On top of a toy robot's head sits a visor-like panel whose round collar is the loading port for 36 mm foam discs; 60,000 a year. Measured from the disc tube's axis and the skull's top, the tube is 41 mm across and ends 8.5 mm up, two 2.6 mm screws come from below at 25.5 mm to each side and 18 mm back, a decorative bead with a 3.5 mm hole sits 34 mm ahead, and ear pods stand 34 mm to each side. A 42.5 mm cap rests on the collar 22 mm up; its two tongues, 39.1 mm across, have barbs that reach 0.5 mm past a 39.4 mm bore and must catch 12.2 mm up, letting go at a pull of about 14 N.

Visor, brow shield and collar are one ABS moulding, sprayed grey, so that the port that children handle can't come off the visor. The wall is 1.6 mm, and the underside follows the skull with a gap of 0.05 mm, so the panel seems to grow out of it. The visor's side plates are cored from below, 2.1 mm deeper into each side than the visor itself, to leave 1.6 mm. Solid, with the wall behind them, they would be 3.7 mm thick, over twice the wall, and would show sink marks through the paint. Only their front edge, which stands out before the visor, stays about 2.6 mm thick, though the visor's front is thinned to 1.2 mm beside it; a faint sink mark may still show there.

The collar is 51 mm across, wider than the cap, and its top is the cap's seat. A sleeve hangs inside it with a bore of 39.4 mm, which passes a 36 mm disc freely. The sleeve ends 12.2 mm above the skull, and the cap's barbs snap under that edge. This leaves 3.7 mm over the tube's end for the barbs to spring out. The bore widens upward by 1°, which releases it from the tool and leads the tongues in.

Two bosses take the screws from inside the head, so nothing shows on top. A 3.4 mm post locates the bead. The visor's side plates stay just inside the ear pods.

The model, in build123d:

```python
"""Forehead panel. It faces -Y; the disc tube's axis is at x = 0, y = 3, and the skull's top at z = 360."""

import functools
import math
from bisect import bisect
from itertools import accumulate
from build123d import *

DRAFT = 1.5  # outer walls, degrees
CORE_DRAFT = 0.6  # ribs, bosses and bores
FAR = 90  # runs right through the panel
PILOT_D = 2.05
BOSS_D = 5.2
HEAD_SEAM = 322
SKULL = ((HEAD_SEAM, -55, 68, 79.3, 0.74), (334, -52.5, 64, 77, 0.73), (345, -45, 55, 71.5, 0.72), (354.5, -32.5, 42, 63, 0.7), (360, -18, 29, 51.5, 0.7))
SNOUT_W, SNOUT_Y, BROW_Z = 31.5, -63, 332.3
VISOR_W, VISOR_TOP = 31.3, 377.3
VISOR = [(-29, 340), (-27, 364), (-22, VISOR_TOP, 1), (29, 368.5, 4), (33, 356), (33.5, 340)]  # side view
VISOR_CHEEK = [(-31.5, 340), (-31, 358.5, 1), (-22.8, VISOR_TOP - 0.8, 1), (-4, 373, 2), (2, 358), (2.5, 340)]
PANEL = [(26, -57.3, 2), (31.3, -28), (31.3, -15)]
PANEL_SLOPE = [(-70, 333), (-57.3, 335.5), (-28.5, 364), (-10, 364), (-10, 380), (-70, 380)]
PANEL_BEAD = (2.5, 1)  # width and height
CRESCENT = [(-1, 22.3, 24, 22.3), (0.7, 24.1, 23.8, 22.2), (4.6, 36, 14, 13)]
SHIELD = [(5, 36.3, 21, 17.8), (6.6, 36.6, 19.8, 16.6), (8, 37, 14.4, 11.5), (8.7, 37, 6.2, 5)]  # height over the slope, place along it, half axes
SHIELD_WAIST = 0.35  # it is widest this part of its half length above the middle
BEAD_AT = (0, -31, 377.6)
MAGAZINE_Y = 3
COLLAR_D = 51
COLLAR_TOP = 382
CAP_SEAT = 39.4
CAP_CATCH_Z = 372.2
PANEL_WALL = 1.6
PANEL_SCREWS = [(25.5, 21), (-25.5, 21)]
X = Vector(1, 0, 0)
Z = Vector(0, 0, 1)
SIDE, FRONT = Plane.YZ, Plane.XZ  # levels run along +X and along -Y
CUT, KEEP = Mode.SUBTRACT, Mode.INTERSECT


def tan(degrees):
    return math.tan(math.radians(degrees))


def both(half):
    """The corners of a symmetric outline from those of its +x half, listed upward."""
    return [*half, *((-c[0], *c[1:]) for c in reversed(half) if c[0])]


def oblong(x0, x1, y0, y1, r=0):
    return [(x0, y0, r), (x1, y0, r), (x1, y1, r), (x0, y1, r)]


def outline(corners, inset=0.0):
    """A face with rounded corners, set in all round by inset."""
    points = [Vector(*c[:2]) for c in corners]
    hand = math.copysign(1, sum(a.cross(b).Z for a, b in zip(points, points[1:] + points[:1])))
    turns = []
    for k, (corner, here) in enumerate(zip(corners, points)):
        come, go = (here - points[k - 1]).normalized(), (points[(k + 1) % len(points)] - here).normalized()
        here += Z.cross(come + go) * (hand * inset / (1 + come.dot(go)))
        bend = math.atan2(come.cross(go).Z, come.dot(go))
        r = max(corner[2] - inset * hand * math.copysign(1, bend), 0.3) if corner[2:] and corner[2] else 0
        reach, sag = r * math.tan(abs(bend) / 2), r / math.cos(bend / 2) - r
        turns.append((here - come * reach, here + (go - come).normalized() * sag, here + go * reach) if r else (here,))
    edges = []
    for turn, following in zip(turns, turns[1:] + turns[:1]):
        edges += [Edge.make_three_point_arc(*turn)] if turn[1:] else []
        edges.append(Edge.make_line(turn[-1], following[0]))
    return Face(Wire(edges))


def stack(levels, plane=Plane.XY):
    """A ruled loft through (level, corners, inset)."""
    with BuildPart() as p:
        loft([plane.offset(level) * outline(corners, inset) for level, corners, inset in levels], ruled=True)
    return p.solid()


def slab(corners, start, end, plane=Plane.XY, draft=CORE_DRAFT, inset=0.0):
    """An outline extruded from one level to another; it narrows by the draft."""
    if draft:
        return stack([(start, corners, inset), (end, corners, inset + abs(end - start) * tan(draft))], plane)
    with BuildPart() as p:
        extrude(plane.offset(start) * outline(corners, inset), end - start, dir=plane.z_dir)
    return p.solid()


def rod(at, way, d, length, draft=CORE_DRAFT):
    """A round post or bore of diameter d at its start; it narrows by the draft."""
    plane = Plane(origin=at, z_dir=way)
    return Solid.make_cone(d / 2, d / 2 - length * tan(draft), length, plane) if draft else Solid.make_cylinder(d / 2, length, plane)


def turned(profile, at=(0, 0, 0), way=Z):
    """A body of revolution from corners (radius, height)."""
    with BuildPart() as p:
        revolve(FRONT * outline(profile), Axis.Z)
    return Plane(origin=at, z_dir=way) * p.solid()


def faired(rows, steps=240):
    """Close rows on smooth curves that pass through the given ones and never overshoot them."""
    spans = [math.hypot(b[0] - a[0], max(abs(v - u) for u, v in zip(a[1:4], b[1:4]))) for a, b in zip(rows, rows[1:])]
    rates = [[(v - u) / h for u, v in zip(a, b)] for a, b, h in zip(rows, rows[1:], spans)]
    slopes = [rates[0], *([2 * p * q / (p + q) if p * q > 0 else 0 for p, q in zip(a, b)] for a, b in zip(rates, rates[1:])), rates[-1]]
    marks, out = [0, *accumulate(spans)], []
    for i in range(steps + 1):
        s = marks[-1] * i / steps
        k = min(bisect(marks, s), len(spans)) - 1
        t, h = (s - marks[k]) / spans[k], spans[k]
        out.append([(1 + 2 * t) * (1 - t) ** 2 * a + t * (1 - t) ** 2 * h * p + t * t * (3 - 2 * t) * b + t * t * (t - 1) * h * q for a, b, p,
                    q in zip(rows[k], rows[k + 1], slopes[k], slopes[k + 1])])
    return out


def section(z, y0, y1, width, full, lean, whole, kink):
    """One section of a skin, on the +x side or whole. Fullness 0.55 is an ellipse and 0.9 nearly square."""
    mid, edge = (y0 + y1) / 2, full * width * tan(kink)
    front = [(0, y0), (full * width, y0 + edge), (width, mid + full * (y0 - mid)), (width, mid)]
    back = [(width, mid), (width, mid + full * (y1 - mid)), (full * width, y1 - edge), (0, y1)]
    curves = [front, back] + [[(-x, y) for x, y in reversed(c)] for c in (back, front)] * whole
    edges = [Edge.make_bezier(*((x, y, z + lean * abs(x)) for x, y in c)) for c in curves]
    return Wire(edges if whole else [*edges, Edge.make_line((0, y1, z), (0, y0, z))])


@functools.cache
def skin(rows, wall=0.0, whole=False, ends=(1, 1), kink=2, count=11):
    """A sculpted body lofted along Z, or the room that is left inside it by a wall.
    ends: 1 closes the bottom or top with a wall, 0 leaves it open. A half has draft away from x = 0."""
    rows = [(*r, 0)[:6] for r in rows]
    for k, way in ((0, 1), (-1, -1)):
        if not whole and not rows[k][5]:
            rows[k] = (*rows[k][:5], way * tan(DRAFT))
    fine = faired(rows)
    heights, sections = [r[0] for r in fine], []
    low, high = heights[0] + wall * ends[0], heights[-1] - wall * ends[1]
    place = lambda z, k: k + (z - heights[k]) / (heights[k + 1] - heights[k])
    first, last = (place(z, min(max(bisect(heights, z) - 1, 0), len(fine) - 2)) for z in (low, high))
    for i in range(count):
        s = first + (last - first) * i / (count - 1)
        k = min(max(int(s), 0), len(fine) - 2)
        a, b = fine[k], fine[k + 1]
        row = [u + (v - u) * (s - k) for u, v in zip(a, b)]
        for n, way in ((1, 1), (2, -1), (3, -1)):
            row[n] += way * wall * min(math.hypot(1, (b[n] - a[n]) / (b[0] - a[0])), 3.5)
        sections.append(section(*row, whole, kink))
    return Solid.make_loft(sections)


def boss(at, way, length=FAR):
    return rod(at, way, BOSS_D, length, -CORE_DRAFT)


def pilot(at, way, depth):
    return rod(at, way, PILOT_D, depth, 0.55)


def skull_skin(wall=0.0):
    snout = [(SNOUT_W - 0.5, SNOUT_Y, 1.5), (SNOUT_W + 2.5, -45), (SNOUT_W + 2.5, -20)]
    with BuildPart() as p:
        add(stack([(HEAD_SEAM, both(snout), wall), (BROW_Z - wall / 2, both(snout), wall + 0.4), (BROW_Z + 2 - wall, both(snout), wall + 4)]))
        add(skin(SKULL, wall, True, (0, 1), 0, 13))
    return p.solid()


def shield_outline(a, b):
    waist = SHIELD_WAIST * b
    half = [[(0, -b), (0.62 * a, -b), (a, waist - 0.5 * b), (a, waist)], [(a, waist), (a, (waist + b) / 2), (a / 2, b), (0, b)]]
    return Face(Wire([Edge.make_bezier(*curve) for curve in half + [[(-x, y) for x, y in c[::-1]] for c in half[::-1]]]))


def panel_skin(wall=0.0):
    (y0, z0), (y1, z1) = PANEL_SLOPE[1:3]
    slope = Plane(origin=(0, y0, z0), x_dir=X, z_dir=(0, z0 - z1, y1 - y0))
    oval = lambda a, b: Face(Wire(Edge.make_ellipse(a, b)))
    ring = lambda shape, h, s, a, b, grow=0: slope.offset(h - wall) * Pos(0, s - wall) * shape(a - wall + grow, b - 1.4 * wall + grow)
    above = lambda lift: slab([(y, z + lift) for y, z in PANEL_SLOPE], -40, 40, SIDE, 0)
    r = COLLAR_D / 2 - wall
    with BuildPart() as p:
        add(slab(both(PANEL), 331, 366, draft=DRAFT, inset=wall - 0.3))
        add(above(PANEL_BEAD[1] - 2 * wall), mode=CUT)
        with BuildPart(mode=CUT):  # the field inside the bead
            add(slab(both(PANEL), 331, 366, draft=0, inset=PANEL_BEAD[0]))
            add(above(0), mode=KEEP)
        with BuildPart():  # visor
            add(slab(VISOR, -40, 40, SIDE, 0, wall))
            add(slab(oblong(-VISOR_W, VISOR_W, -70, 50), VISOR_TOP + 1, 325, draft=-DRAFT, inset=wall), mode=KEEP)
        with BuildPart():  # plates on its sides; their room opens into the visor's
            add(slab(VISOR_CHEEK, -40, 40, SIDE, 0, wall))
            add(slab(oblong(-VISOR_W - 2.2, VISOR_W + 2.2, -70, 50), VISOR_TOP + 1, 325, draft=-1, inset=wall), mode=KEEP)
            add(slab(oblong(-VISOR_W + 1.2, VISOR_W - 1.2, -40, 10), 325, 380, draft=-1, inset=2 * wall), mode=CUT)
            if wall > 1:  # leaves at least 1.2 of the visor's front beside them
                add(slab([(-40, 362.8), (-25.9, 362.8), (-25.8, 363.7), (-20.1, 378), (-40, 378)], -40, 40, SIDE, 0), mode=CUT)
        loft([Pos(0, 0, -24) * ring(shield_outline, *SHIELD[0], 0.8), *(ring(shield_outline, *row) for row in SHIELD)], ruled=True)
        loft([ring(oval, *row) for row in CRESCENT], ruled=True)
        add(slab(oblong(-9.5, 9.5, -26.5, -17), 375.8 - wall, 355, draft=-DRAFT, inset=wall))  # between shield and collar
        if wall > 1:  # blunts the edge between the hollows of shield and visor
            add(slab(oblong(-15.2, 15.2, -30, -20), 366.3, 355, draft=-DRAFT))
        add(turned([(0, 366), (r + 0.6, 366), (r, COLLAR_TOP - wall, 3.2 - wall), (0, COLLAR_TOP - wall)], (0, MAGAZINE_Y, 0)))
    return p.solid()


top = SKULL[-1][0]
with BuildPart() as p:
    add(panel_skin())
    with BuildPart(mode=CUT):
        add(panel_skin(PANEL_WALL))
        add([boss((*at, top), Z) for at in PANEL_SCREWS], mode=CUT)
    add([rod((0, BEAD_AT[1], BEAD_AT[2] + 2.5), -Z, 3.4, 9.3, -CORE_DRAFT), rod((0, MAGAZINE_Y, CAP_CATCH_Z), Z, CAP_SEAT + 3,
            COLLAR_TOP - 1 - CAP_CATCH_Z, -1)])
    add(skull_skin(-0.05), mode=CUT)
    add([pilot((*at, top), Z, 8) for at in PANEL_SCREWS] + [rod((0, MAGAZINE_Y, CAP_CATCH_Z), Z, CAP_SEAT, 11, -1)], mode=CUT)

result = p.part
```
